This is the body of a 1 kW servo motor: it holds the stator, joins the two end shields and passes about 150 W of heat to the front one. Measured from its front end, the stator (90.1 mm across, keyway at the bottom) lies from 33 to 78 mm and puts up to 9.6 N m into the body. The front shield enters a 90 mm bore and the rear shield an 88 mm bore at 109 mm. Each has four M5 screws, 44 up and 27.5 mm right at the front, 43.5 and 25 mm at the rear, repeated every quarter turn.

Two 26 mm connector bases sit on top, 50 mm above the axis, at 79 mm (16.5 mm right) and 91 mm (16.5 mm left), with M3 screws on 19.8 mm squares. Each seals on the housing with an 18 x 1.5 mm O-ring, inside which the swivel's 16.8 mm bead reaches 1.8 mm into the housing. Power leads come from behind the coil heads and their insulators, which end at 88 mm. M8 mounting screws with 13 mm heads pass the corners on a 115 mm circle. Splash-proof; 3,000 a year.

The section is the same from end to end, so the housing is extruded in 6063-T6, sawn to 109 mm and bored. The outline is a 100 mm cross with 65 mm flats. Its four R8 recesses clear the M8 heads by more than 1.5 mm and still leave 4.3 mm of wall.

The bore is 90 mm to a depth of 78 mm, then 88 mm: the 1 mm step stops the stator. A hole for a 4 mm dowel at the bottom, 38 mm from the front, engages the stator's keyway. The M5 holes are blind, and so are the M3 holes, so they open no path for water.

A 17.5 mm hole under each connector passes the leads. The power hole ends at 87.8 mm, in front of the insulators' end. A 16 mm wide undercut therefore runs back to 92.5 mm under a 4 mm roof, and the leads pass behind the heads.

The model, in build123d:

```python
"""Housing. Extruded and bored; z = 0 is the end that meets the front shield's flange, X points up and Y to the right.

Stations (BODY_END, STACK_START, DOWEL_AT, the second figure of POWER_AT and their like) count from the flange's front face, 6 mm ahead of z = 0.
"""

import math
from build123d import *

FRAME = 100
ARM_W = 65  # raised flat between two corner recesses
ARM_R = 3
RECESS_R = 8
BODY_END = 120
FLANGE_T = 6
REAR_PLATE_T = 5
HOUSING_END = BODY_END - REAR_PLATE_T
HOUSING_L = HOUSING_END - FLANGE_T
FRONT_SCREW_AT = (44, 27.5)  # four, as a pinwheel
REAR_SCREW_AT = (43.5, 25)
PITCH = {2.5: 0.45, 3: 0.5, 4: 0.7, 5: 0.8, 6: 1}
LEAD_IN = 0.5
STATOR_D = 90
SHEET_T, SHEETS = 0.5, 90
STACK_L = SHEET_T * SHEETS
STACK_START = 39
STACK_END = STACK_START + STACK_L
DOWEL_D, DOWEL_L, DOWEL_FIT = 4, 6, 0.02  # ISO 2338 m6, tight enough to plug its hole
DOWEL_AT = STACK_START + 5
REAR_BORE = 88  # its step stops the stator
END_TAP, END_DRILL = 12.5, 14  # depths of the M5 holes
LEAD_HOLE = 17.5  # under each connector
LEAD_WAY_W, LEAD_WAY_L, LEAD_WAY_H, LEAD_WAY_ROOF = 16, 5.5, 10, 4  # undercut from the power hole, past the coil heads
TOP_TAP, TOP_DRILL = 3.75, 4.5  # depths of the M3 holes, blind and flat-bottomed as they lie outside the base's O-ring
POWER_AT = (16.5, 85)
SIGNAL_AT = (-16.5, 97)
BASE_HOLES = 19.8
ON_BASE = (Align.CENTER, Align.CENTER, Align.MIN)
UNDER_TOP = (Align.CENTER, Align.CENTER, Align.MAX)


def polar(radius, angle):
    return radius * math.cos(math.radians(angle)), radius * math.sin(math.radians(angle))


def turned(point, angle):
    c, s = polar(1, angle)
    return point[0] * c - point[1] * s, point[0] * s + point[1] * c


def pinwheel(point):
    return [turned(point, 90 * k) for k in range(4)]


def outline(corners, plane=Plane.XY):
    """A face through corners (u, v), or (u, v, radius) where a corner is rounded."""
    with BuildSketch() as flat:
        with BuildLine():
            Polyline([c[:2] for c in corners], close=True)
        make_face()
        for u, v, radius in (c for c in corners if len(c) == 3):
            fillet(flat.vertices().sort_by_distance((u, v, 0))[0], radius)
    return plane * flat.sketch.face()


def half_section(corners):
    """A face in (radius, z), to revolve about Z."""
    return outline(corners, Plane.XZ)


def cross_corners(grow=0.0):
    """The body's outline: a square with four corner recesses."""
    far, near = FRAME / 2 + grow, ARM_W / 2 + grow
    quarter = [((far, near), ARM_R + grow), ((near, near), RECESS_R - grow), ((near, far), ARM_R + grow)]
    return [(*turned(p, 90 * k), r) for k in range(4) for p, r in quarter]


def base_holes(at):
    """The four screw places of a connector base, as (distance to the right, station)."""
    return [(at[0] + u, at[1] + v) for u, v in pinwheel((BASE_HOLES / 2, BASE_HOLES / 2))]


def core_drill(d):
    return d - PITCH[d]


HOUSING_BORE = [  # radius and z, from the front end
    (STATOR_D / 2 + LEAD_IN, 0), (STATOR_D / 2, 2 * LEAD_IN), (STATOR_D / 2, STACK_END - FLANGE_T),
    (REAR_BORE / 2, STACK_END - FLANGE_T), (REAR_BORE / 2, HOUSING_L - 2 * LEAD_IN), (REAR_BORE / 2 + LEAD_IN, HOUSING_L)]

with BuildPart() as housing:
    extrude(outline(cross_corners()), HOUSING_L, dir=(0, 0, 1))
    revolve(half_section([(0, 0), *HOUSING_BORE, (0, HOUSING_L)]), Axis.Z, mode=Mode.SUBTRACT)
    for z, places in ((0, FRONT_SCREW_AT), (HOUSING_L, REAR_SCREW_AT)):
        with Locations([(x, y, z) for x, y in pinwheel(places)]):
            Cylinder(5 / 2, 2 * END_TAP, mode=Mode.SUBTRACT)
            Cylinder(core_drill(5) / 2, 2 * END_DRILL, mode=Mode.SUBTRACT)
    top = Plane.YZ.offset(FRAME / 2)
    for at in (POWER_AT, SIGNAL_AT):
        with Locations(top * Pos(at[0], at[1] - FLANGE_T)):
            Cylinder(LEAD_HOLE / 2, FRAME / 4, align=UNDER_TOP, mode=Mode.SUBTRACT)
        with Locations([top * Pos(x, station - FLANGE_T) for x, station in base_holes(at)]):
            Cylinder(3 / 2, TOP_TAP, align=UNDER_TOP, mode=Mode.SUBTRACT)
            Cylinder(core_drill(3) / 2, TOP_DRILL, align=UNDER_TOP, mode=Mode.SUBTRACT)
    with BuildSketch(top.offset(-LEAD_WAY_ROOF)):
        with Locations((POWER_AT[0], POWER_AT[1] + LEAD_WAY_L / 2 - FLANGE_T)):
            SlotCenterToCenter(LEAD_WAY_L, LEAD_WAY_W, rotation=90)
    extrude(amount=-LEAD_WAY_H, mode=Mode.SUBTRACT)
    with Locations(Plane.YZ.offset(-FRAME / 2) * Pos(0, DOWEL_AT - FLANGE_T)):
        Cylinder((DOWEL_D - DOWEL_FIT) / 2, 2 * DOWEL_L, align=ON_BASE, mode=Mode.SUBTRACT)

result = housing.part
```
